- Brings clamp and release air from a still union into a cylinder turning at 4,000 rpm, and houses its lock valve.
- Datum: floor of the cylinder cover's pocket, 63 mm wide, 9.5 deep, with three M5 threads on 48 mm. Distances run rearward.
- Cover bore: 36 mm, to 30.5; release duct at 16.5, in an undercut from 11.5 to 21.5.
- Bearings: 20 mm bore at 37.5 to 49.5; 15 mm bore at 113.8 to 120.8.
- A floating bronze sleeve, bore 17 +0.005/0, needs a 0.02 to 0.03 mm gap at 74.5 to 90 and 97 to 112.5. Clamp air enters at 93.5, release air at 71. The sleeve's ends must see equal pressure.
- A 17 mm lip seal at 59.5 to 65.5 slides on from the tip; its free lip is 16.5 mm.
- Valve: 18 mm seat, M22 x 1 cap, 10 mm pilot piston worked by release air.
- Oiled air, 7 bar. 40 yearly.

Everything slides on from the tip, so the diameters fall in that direction: 36, 25, 20, 17 and 15 mm. I turn the stem from 42CrMo4. The shank is induction hardened against the seal's rubbing and ground in one holding with the bearing seats, because the air gap depends on their alignment. At 16.98 0/-0.005 mm it gives the 0.02 to 0.03 mm asked.

Two 5 mm passages lie 3.6 mm either side of the axis, with 2.2 mm of steel between them. The clamp passage is plugged at the tip. The release passage stays open there, so both ends of the sleeve see the same pressure. Where cross holes break out, the shank is necked to 16.4 mm, and the 16.5 mm lip passes their edges untouched.

The valve's bore is 5.5 mm off centre; on the axis, its pilot bore would cut into the clamp passage. It runs parallel to the axis, so rotation doesn't push the valve open. The 62 mm head sits 0.5 mm below the cover's face.

CAD program (FreeCAD, mm):

```python
"""Union stem. z = 0 under its head, on the floor of the cover's pocket; the brief's distances run toward -z."""

import math
import FreeCAD as App
import Part
from FreeCAD import Vector

EDGE = 0.5  # broken edge
LEAD = 1  # lead-in
ROOT_R = 0.5  # inside corners of hardened pieces
REGISTER = 0.01  # play of the spigots that centre the turning pieces on each other
JOURNAL_TIGHT = 0.01  # interference of the journals in the union's bearings
DRILL_POINT = 118
TAP_PAST = 2
PITCH = {4: 0.7, 5: 0.8, 6: 1, 8: 1.25, 10: 1.5, 12: 1.75}
CLEAR = {4: 4.5, 5: 5.5, 6: 6.6, 8: 9, 10: 11, 12: 13.5}
STEM_SCREW = (5, 12)
PULLEY_X = -300.5
ADAPTER_L = 63
ADAPTER_X = PULLEY_X - ADAPTER_L
CYLINDER_L = 129.5
CYLINDER_X = ADAPTER_X - CYLINDER_L
COVER_SPIGOT = 10
DUCT_D = 5
STEM_ORING = (32, 2)
GLAND_DEEP = {5.3: 4.55, 2.65: 2.1, 2: 1.6, 1.8: 1.4, 1.5: 1.15}
GLAND_WIDE = {5.3: 6.2, 2.65: 3.6, 2: 2.8, 1.8: 2.5, 1.5: 2}
UNION_X = -615
UNION_L = 85
UNION_BEARING = (20, 42, 12, 0.6)  # 6004: bore, outside, width, corner
STEADY_BEARING = (15, 28, 7, 0.3)  # 6902, open, on the stem's tip and in the sleeve's own bore: the gap lies between the two bearings, and its leak oils this one
WAVE_WASHER_H = 1.7
UNION_SEAL = (17, 25, 6)
AIR_GAP = 0.02
AIR_SLEEVE_Z = 9
AIR_RELIEF_L = 1
AIR_LAND_L = 15.5
AIR_FEED_L = 7
AIR_FEED_Z = AIR_RELIEF_L + AIR_LAND_L + AIR_FEED_L / 2
STEM_HEAD_D, STEM_HEAD_T, STEM_POCKET_L, STEM_CIRCLE, STEM_SCREWS, STEM_START, STEM_GRIP, STEM_SPOT_D = 62, 9, 9.5, 48, 3, 30, 3.5, 10
STEM_D, STEM_BODY_L, STEM_SHOULDER_D, STEM_L, STEM_SEAT_L, PASSAGE_OFFSET = 36, 30.5, 25, 121, 18, 3.6
STEM_NECK_D, STEM_PLUG = 16.4, (6, 6)  # necks keep the shaft seal's lip off the cross holes; a sealed set screw shuts the clamp passage at the tip
STEM_GROOVE_D, STEM_GROOVE_Z, STEM_GROOVE_W, STEM_OUTLET_Z = 30, -19, 10, -21.5
STEM_ORING_Z = (-27, -7.5)  # each in plain bore, 2.5 or more clear of the cover's undercut
STEM_X = CYLINDER_X + COVER_SPIGOT - STEM_POCKET_L
CLIP_GROOVE_D = 19
CLIP_GROOVE_W = 1.3
VALVE_OFFSET, VALVE_BORE, VALVE_FLOOR_Z, VALVE_EDGE = 5.5, 18, -9.5, 0.7  # so far off the axis that the clamp passage clears the pilot's bore
VALVE_SEAT_Z = -4.5
VALVE_SEAT_L = 8.5
VALVE_FLANGE_T = 3.5
VALVE_THREAD = (22, 1)
PILOT_BORE = 10
PILOT_FLOOR_Z = -17.5
VALVE_CAP_Z = VALVE_SEAT_Z + VALVE_SEAT_L
VALVE_SHOULDER_Z, VALVE_THREAD_END = VALVE_CAP_Z - VALVE_FLANGE_T, VALVE_CAP_Z - TAP_PAST * VALVE_THREAD[1]
ORIGIN = Vector(0, 0, 0)
AXIS = Vector(0, 0, 1)
OVER = App.Rotation(Vector(1, 0, 0), 180)


def half_section(*corners):
    """Half the section of a turned piece. A corner is (diameter, z); a third value chamfers it or, if negative, rounds it."""
    points = [Vector(d / 2, 0, z) for d, z, *_ in corners]
    starts, ends, breaks = [], [], []
    for k, (point, corner) in enumerate(zip(points, corners)):
        size = corner[2] if len(corner) == 3 else 0
        if not size:
            starts.append(point)
            ends.append(point)
            breaks.append(None)
            continue
        # chamfered and rounded corners are all square
        back = (points[k - 1] - point).normalize() * abs(size)
        ahead = (points[(k + 1) % len(points)] - point).normalize() * abs(size)
        start, end = point + back, point + ahead
        if size > 0:
            breaks.append(Part.LineSegment(start, end).toShape())
        else:
            middle = point + (back + ahead) * (1 - math.sqrt(0.5))
            breaks.append(Part.Arc(start, middle, end).toShape())
        starts.append(start)
        ends.append(end)
    edges = []
    for k, start in enumerate(starts):
        edges.append(Part.LineSegment(ends[k - 1], start).toShape())
        if breaks[k]:
            edges.append(breaks[k])
    return Part.Face(Part.Wire(edges))


def turned(*corners):
    return half_section(*corners).revolve(ORIGIN, AXIS, 360)


def drilled(d, depth):
    """A blind hole down from z = 0, with the drill's point."""
    point = d / 2 / math.tan(math.radians(DRILL_POINT / 2))
    return turned((0, 0), (d, 0), (d, -depth), (0, -depth - point))


def tap_drill(d, pitch):
    return round(d - pitch, 1)


def counterbored(d, grip, depth, spot, corner):
    """The hole for a cap screw whose head bears on z = 0."""
    hole = CLEAR[d]
    return turned((0, -grip), (hole, -grip), (hole, 0), (spot, 0, -corner), (spot, depth), (0, depth))


def groove(d, z, width, root, *corner):
    """Corners of a groove in the diameter d, in rising z."""
    return (d, z - width / 2), (root, z - width / 2, *corner), (root, z + width / 2, *corner), (d, z + width / 2)


def oring_groove(d, z, ring, *corner):
    return groove(d, z, GLAND_WIDE[ring[1]], d - 2 * GLAND_DEEP[ring[1]], *corner)


def undercut(d, z, width, root, ramp):
    """Corners of a ramped undercut in the diameter d, in rising z: it keeps a seal off a cross hole's edge."""
    reach = width / 2 + ramp
    return (d, z - reach), (root, z - width / 2), (root, z + width / 2), (d, z + reach)


def spaced(count, start=0):
    return [start + 360 * k / count for k in range(count)]


CLAMP_Z = AIR_SLEEVE_Z + AIR_FEED_Z  # the stem's two cross holes inside the union
RELEASE_Z = CLAMP_Z + AIR_LAND_L + AIR_FEED_L
STEM_JOURNAL_D, STEADY_JOURNAL_D, STEM_SHANK_D = UNION_BEARING[0] + JOURNAL_TIGHT, STEADY_BEARING[0] + JOURNAL_TIGHT, UNION_SEAL[0] - AIR_GAP
CLAMP_PASSAGE, RELEASE_PASSAGE = (App.Placement(Vector(0, side * PASSAGE_OFFSET, -STEM_L), OVER).toMatrix() for side in (1, -1))
VALVE_PLACE = Vector(0, -VALVE_OFFSET, 0)  # opposite the cover's duct, which it balances
STEM_SHOULDER_Z, STEM_RELEASE_Z, STEM_CLAMP_Z, STEM_STEADY_Z = (UNION_X + z - STEM_X for z in (UNION_L, RELEASE_Z, CLAMP_Z, WAVE_WASHER_H + STEADY_BEARING[2]))
CLAMP_PASSAGE_L, RELEASE_PASSAGE_L = STEM_L + (VALVE_FLOOR_Z + VALVE_SEAT_Z) / 2, STEM_L + STEM_HEAD_T
STEM_CROSS_HOLES = ((90, STEM_CLAMP_Z), (270, STEM_RELEASE_Z), (270, STEM_OUTLET_Z))  # angle, z


def valve_bore():
    """Thread for the cap, bore for the seat, and the pilot's cylinder."""
    thread, core = VALVE_THREAD[0], tap_drill(*VALVE_THREAD)
    thread_end, shoulder = VALVE_THREAD_END, VALVE_SHOULDER_Z
    return turned(
        (0, STEM_HEAD_T), (thread, STEM_HEAD_T), (thread, thread_end), (core, thread_end), (core, shoulder),
        (VALVE_BORE + 2 * VALVE_EDGE, shoulder), (VALVE_BORE, shoulder - VALVE_EDGE), (VALVE_BORE, VALVE_FLOOR_Z),
        (PILOT_BORE, VALVE_FLOOR_Z, VALVE_EDGE), (PILOT_BORE, PILOT_FLOOR_Z), (0, PILOT_FLOOR_Z))


body, seat, steady, shank, shoulder = STEM_D - REGISTER, STEM_JOURNAL_D, STEADY_JOURNAL_D, STEM_SHANK_D, STEM_SHOULDER_Z
clip, step = shoulder - UNION_BEARING[2], shoulder - STEM_SEAT_L
stem = turned(
    (0, -STEM_L), (steady, -STEM_L, EDGE / 2), (steady, STEM_STEADY_Z), (STEM_NECK_D, STEM_STEADY_Z), (shank, STEM_STEADY_Z + LEAD),
    *undercut(shank, STEM_CLAMP_Z, DUCT_D, STEM_NECK_D, LEAD), *undercut(shank, STEM_RELEASE_Z, DUCT_D, STEM_NECK_D, LEAD), (shank, step, -ROOT_R), (seat, step, EDGE),
    (seat, clip - CLIP_GROOVE_W), (CLIP_GROOVE_D, clip - CLIP_GROOVE_W), (CLIP_GROOVE_D, clip), (seat, clip), (seat, shoulder, -ROOT_R),
    (STEM_SHOULDER_D, shoulder, EDGE), (STEM_SHOULDER_D, -STEM_BODY_L, -LEAD), (body, -STEM_BODY_L, EDGE),
    *oring_groove(body, STEM_ORING_Z[0], STEM_ORING, -ROOT_R),
    *groove(body, STEM_GROOVE_Z, STEM_GROOVE_W, STEM_GROOVE_D, -ROOT_R),
    *oring_groove(body, STEM_ORING_Z[1], STEM_ORING, -ROOT_R),
    (body, 0, -LEAD), (STEM_HEAD_D, 0, EDGE), (STEM_HEAD_D, STEM_HEAD_T, EDGE), (0, STEM_HEAD_T))

stem = stem.cut(valve_bore().translated(VALVE_PLACE))

# from the tip to the room under the valve's seat
stem = stem.cut(drilled(DUCT_D, CLAMP_PASSAGE_L).transformed(CLAMP_PASSAGE))
plug_l = STEM_PLUG[1] + TAP_PAST * PITCH[STEM_PLUG[0]]
stem = stem.cut(Part.makeCylinder(STEM_PLUG[0] / 2, plug_l, Vector(0, 0, -plug_l)).transformed(CLAMP_PASSAGE))

# open at the tip, where it vents the sleeve's rear end; it ends under the pilot piston
stem = stem.cut(drilled(DUCT_D, RELEASE_PASSAGE_L).transformed(RELEASE_PASSAGE))

for angle, z in STEM_CROSS_HOLES:
    outward = App.Rotation(AXIS, angle).multVec(Vector(1, 0, 0))
    stem = stem.cut(Part.makeCylinder((DUCT_D - EDGE) / 2, STEM_D / 2, outward * PASSAGE_OFFSET + Vector(0, 0, z), outward))

screw_hole = counterbored(STEM_SCREW[0], STEM_GRIP, STEM_HEAD_T, STEM_SPOT_D, ROOT_R).translated(Vector(STEM_CIRCLE / 2, 0, STEM_GRIP))
for angle in spaced(STEM_SCREWS, STEM_START):
    stem = stem.cut(screw_hole.rotated(ORIGIN, AXIS, angle))

result = stem
Part.show(result)
```
